Inside a machine's sheet steel hood, a cross panel carries a monitor and gauges. Each side wall needs a ledge for it to be screwed to.

- The panel comes from behind and lies against the ledge's rear face. Its edge stops 1 mm short of the wall.
- It has four M4 threads on each side, 17.5 mm from the wall's inner face and 18, 156, 294 and 432 mm above its lower edge. Screws go in from the front.
- The wall is 1.52 mm steel and runs straight up to 495 mm above that edge, where it curves into the roof.
- The loaded panel weighs about 15 kg and hangs on both ledges.
- Two per machine, one left and one right: 120 a year.

About 15 kg on eight screws is 15 x 9.81 / 8 = 18 N each, so strength decides nothing here. The ledge only has to be straight and weldable.

A flat strip of 1.9 mm DC01 does it, laser cut to 35 x 450 mm and welded to the wall along one long edge, on the front only: behind, the panel's edge leaves just 1 mm for a bead. An angle would add a bend and a second leg on the wall for no gain. The strip starts level with the panel's lower edge and ends 45 mm below the roof's curve.

The holes lie 138 mm apart, evenly about the middle. The strip can therefore be turned end for end, and one piece serves both walls. It is 35 mm wide so that the holes lie in the middle across it too, 17.5 mm from each long edge, and either edge can be welded to the wall. In a 33 mm strip they would lie 15.5 mm from one edge: welded by that one, it would have its holes 2 mm off the threads, and they allow only 0.75 mm. They are 5.5 mm for M4, because the ledge's place depends on the weld. At 17.5 mm from the wall, a screw head is clear of the weld. It is coated with the hood.

The model, in build123d:

```python
"""Panel strip. The origin is the middle of its rear face, 225 mm above the panel's lower edge. On the right wall X points to the wall, Y up and Z to the front."""

from build123d import *

THIN = 1.52
SHEET = 1.9
LOOSE = {4: 5.5, 6: 8, 8: 10, 12: 17}  # clearance holes by thread, wide enough for a welded piece
WIDTH = 1380
HALF = WIDTH / 2
PANEL_Z = 1045
PANEL_STRIP = 35  # twice the threads' distance from the wall, so that either long edge can be welded to it
PANEL_FIX_X = 671
PANEL_FIX_Z = (1063, 1201, 1339, 1477)
CUT = Mode.SUBTRACT
WALL_X = HALF - THIN  # inner face of a side wall
PANEL_STRIP_Z = (PANEL_FIX_Z[0] + PANEL_FIX_Z[-1]) / 2

with BuildPart() as piece:
    with BuildSketch():
        Rectangle(PANEL_STRIP, 2 * (PANEL_STRIP_Z - PANEL_Z))
        with Locations(*[(PANEL_FIX_X - WALL_X + PANEL_STRIP / 2, z - PANEL_STRIP_Z) for z in PANEL_FIX_Z]):
            Circle(LOOSE[4] / 2, mode=CUT)
    extrude(amount=SHEET)

result = piece.part
```
